- Joins a servo motor's shaft to a splined gearbox shaft. It stays on the motor and slides onto the spline as the motor is fitted, unseen.
- Datum: the motor shaft's tip.
- Motor shaft: 22 mm, with a 6 mm key.
- Gearbox spline: module 1, 15 teeth, 20° involute, 17 mm over the tips, from 2 to 16 mm beyond the datum.
- Surroundings: an 84 mm bore. Its floor lies 13 mm beyond the datum and has a 42 mm hole. Screw heads stand 8 mm off that floor, no nearer than 28 mm to the axis.
- It must hold on the motor shaft without play, and be tightened there from the side, through a 9 mm hole in the wall of the 84 mm bore. The hole runs square to the shaft, its axis 21 mm from the datum towards the motor and, seen from outside with the motor on top, 17 mm to the left of the shaft's.
- Torque 10 N m, reversing; up to 5,000 rpm, so it must run in balance.
- 300 a year.

Two different shafts meet here, so the piece has two bores end to end: a 20 mm splined length and a 30 mm length for the motor. It is turned from 42CrMo4. The nose is 30 mm to enter the 42 mm hole, and the body is 50 mm, inside the ring of screw heads.

The spline bore opens in a 23 mm countersink that finds the shaft by itself. Between the bores a 29 mm recess gives the keyway tool somewhere to run out, since the keyway's floor lies at 13.8 mm radius.

Reversing torque would rattle a plain keyed bore. One lengthwise slit and one cross slit, each 2 mm, free two jaws 18 mm long, and an M6 screw draws them together. Slits and screw seat take metal from one side, so three 6.5 mm holes, 23 mm deep, take it from the other.

The part in FreeCAD (millimetres):

```python
"""Coupling. It stands on its nose, with z towards the motor; the motor shaft's tip, the datum, lies at z = 20."""

import math

import FreeCAD as App
import Part
from FreeCAD import Vector

LEAD_IN = 1
CLEAR = {6: 6.6, 8: 9}
RELIEF_W = 4
FLANK = 20
SPLINE_M, SPLINE_TEETH, SPLINE_PLAY = 1, 15, 0.12
SPLINE_BORE = SPLINE_M * (SPLINE_TEETH - 0.5)
MOTOR_SHAFT = 22
MOTOR_KEY = 6
MOTOR_KEYWAY = 2.8
COUPLING_D, COUPLING_L, NOSE_D, NOSE_L, MOUTH_D, SPLINE_L, CHIP_D = 50, 50, 30, 13, 23, 20, 29
SLIT, CLAMP_L, CLAMP_X, CLAMP_SEAT, SPOT_D = 2, 18, -17, 8, 11
BALANCE_D, BALANCE_DEPTH, BALANCE_CIRCLE, BALANCE_ANGLES = 6.5, 23, 39, (-20, 10, 40)  # holes that balance the slits and the screw's seat


def polar(r, angle):
    return Vector(r * math.cos(math.radians(angle)), r * math.sin(math.radians(angle)), 0)


BALANCE_HOLES = [polar(BALANCE_CIRCLE / 2, a) for a in BALANCE_ANGLES]
CLAMP = Vector(CLAMP_X, -CLAMP_SEAT, COUPLING_L - CLAMP_L / 2)


def bore(d, z0, z1):
    return Part.makeCylinder(d / 2, z1 - z0, Vector(0, 0, z0))


def keyway(width, reach, z0, z1, angle=0):
    box = Part.makeBox(reach, width, z1 - z0, Vector(0, -width / 2, z0))
    return box.rotated(Vector(0, 0, 0), Vector(0, 0, 1), angle)


def spline_teeth(thinning, root):
    """For each involute tooth of the input spline, the points of its rising and of its falling flank."""
    pitch_r, pressure, step = SPLINE_M * SPLINE_TEETH / 2, math.radians(FLANK), 360 / SPLINE_TEETH
    base_r, root_r, tip_r = pitch_r * math.cos(pressure), root / 2, pitch_r + 1.15 * SPLINE_M
    radii = [root_r + (tip_r - root_r) * k / 6 for k in range(7)]

    def half(r):
        roll = math.acos(min(1, base_r / r))
        return step / 4 + math.degrees(math.tan(pressure) - pressure - math.tan(roll) + roll - thinning / 2 / pitch_r)

    return [([polar(r, step * k - half(r)) for r in radii], [polar(r, step * k + half(r)) for r in radii[::-1]]) for k in range(SPLINE_TEETH)]


def flank(points):
    curve = Part.BSplineCurve()
    curve.interpolate(points)
    return curve.toShape()


def arc(start, end):
    """The short arc about the axis from start to end."""
    middle = (start + end).normalize() * start.Length
    return Part.Arc(start, middle, end).toShape()


def spline_face(teeth):
    outline = []
    for (rising, falling), (following, _) in zip(teeth, teeth[1:] + teeth[:1]):
        outline += [
            flank(rising),
            arc(rising[-1], falling[0]),
            flank(falling),
            arc(falling[-1], following[0]),
        ]
    return Part.Face(Part.Wire(outline))


HUB_SPLINE = spline_teeth(-SPLINE_PLAY / 2, SPLINE_BORE)


def coupling_blank():
    profile = [
        (NOSE_D / 2 - LEAD_IN, 0),
        (NOSE_D / 2, LEAD_IN),
        (NOSE_D / 2, NOSE_L),
        (COUPLING_D / 2 - LEAD_IN, NOSE_L),
        (COUPLING_D / 2, NOSE_L + LEAD_IN),
        (COUPLING_D / 2, COUPLING_L - LEAD_IN),
        (COUPLING_D / 2 - LEAD_IN, COUPLING_L),
        (MOTOR_SHAFT / 2 + LEAD_IN, COUPLING_L),
        (MOTOR_SHAFT / 2, COUPLING_L - LEAD_IN),
        (MOTOR_SHAFT / 2, SPLINE_L + RELIEF_W),
        (CHIP_D / 2, SPLINE_L + RELIEF_W),
        (CHIP_D / 2, SPLINE_L),
        (SPLINE_BORE / 2, SPLINE_L),
        (SPLINE_BORE / 2, (MOUTH_D - SPLINE_BORE) / 2),
        (MOUTH_D / 2, 0),  # finds the spline as the motor is offered up
    ]
    points = [Vector(r, 0, z) for r, z in profile]
    face = Part.Face(Part.makePolygon(points + points[:1]))
    return face.revolve(Vector(0, 0, 0), Vector(0, 0, 1), 360)


cuts = [
    spline_face(HUB_SPLINE).extrude(Vector(0, 0, SPLINE_L)),
    keyway(MOTOR_KEY, MOTOR_SHAFT / 2 + MOTOR_KEYWAY, SPLINE_L, COUPLING_L),
    keyway(SLIT, COUPLING_D, COUPLING_L - CLAMP_L, COUPLING_L, 180),  # two slits free the clamp's jaws
    keyway(COUPLING_D + 1, COUPLING_D, COUPLING_L - CLAMP_L - SLIT, COUPLING_L - CLAMP_L, 180),
    Part.makeCylinder(SPOT_D / 2, COUPLING_D, CLAMP, Vector(0, -1, 0)),
    Part.makeBox(COUPLING_D, COUPLING_D, SPOT_D, CLAMP - Vector(COUPLING_D, COUPLING_D, SPOT_D / 2)),
    Part.makeCylinder(CLEAR[6] / 2, CLAMP_SEAT, CLAMP, Vector(0, 1, 0)),
    Part.makeCylinder(6 / 2, COUPLING_D, CLAMP, Vector(0, 1, 0)),
]
cuts += [bore(BALANCE_D, COUPLING_L - BALANCE_DEPTH, COUPLING_L).translated(p) for p in BALANCE_HOLES]

coupling = coupling_blank()
for tool in cuts:
    coupling = coupling.cut(tool)

result = coupling.removeSplitter()
Part.show(result)
```
